Rain and hose jets (IP45) must stay out of the joint between a mower's plastic tub and lid. The part lies in a groove in the tub, 4.9 mm wide at its floor and 7.4 mm deep; a tongue on the lid, about 3 mm wide at its tip, stops 2.6 mm above that floor. The groove's middle line is symmetric, with corners, rounded to a 22 mm radius, at (-146, ±78), (-88, ±140), (212, ±140), (254, ±90), (335, ±88) and (386, ±54) mm. Fourteen screws up to 146 mm apart hold the lid down, and service staff will open it now and then. We need 40,000 a year.

With screws up to 146 mm apart, a stiff seal would bow the plastic flanges between them. I use soft closed-cell EPDM sponge, which doesn't soak up water and stands up to weather.

The sheet is 4 mm thick. Under the tongue it is squeezed to 2.6 mm, which is 35%. The ring is 4.4 mm wide, so it drops into the 4.9 mm groove with about 0.25 mm free on each side and has some room to spread.

A steel-rule die cuts it as one endless ring. A cord cut to length would be cheaper in material, but it would need a glued joint, and that is where it would leak first.

CAD program (CadQuery, mm):

```python
"""Seal."""

import cadquery as cq

CHASSIS = [(-146, 0), (-146, 78), (-88, 140), (212, 140), (254, 90), (335, 88), (386, 54), (386, 0)]  # the middle of the seal
CHASSIS_R = 22
SEAM_Z = 138
GROOVE = 7.4
SEAL = (4.4, 4, 2.6)


def outline(half, radius):
    """A symmetric plan with round corners, as a wire."""
    corners = [(x, -y) for x, y in half[1:-1]] + half[-2:0:-1]
    wire = cq.Wire.makePolygon([cq.Vector(x, y, 0) for x, y in corners], close=True)
    return wire.fillet2D(radius, wire.Vertices())


def chassis_plan(by):
    """The chassis's plan, so far outside the middle of the seal."""
    return cq.Workplane("XY").newObject([outline(CHASSIS, CHASSIS_R)]).toPending().offset2D(by)


seal = (
    chassis_plan(SEAL[0] / 2)
    .extrude(SEAL[1])
    .cut(chassis_plan(-SEAL[0] / 2).extrude(GROOVE))
    .translate((0, 0, SEAM_Z - GROOVE))
)

result = seal
```
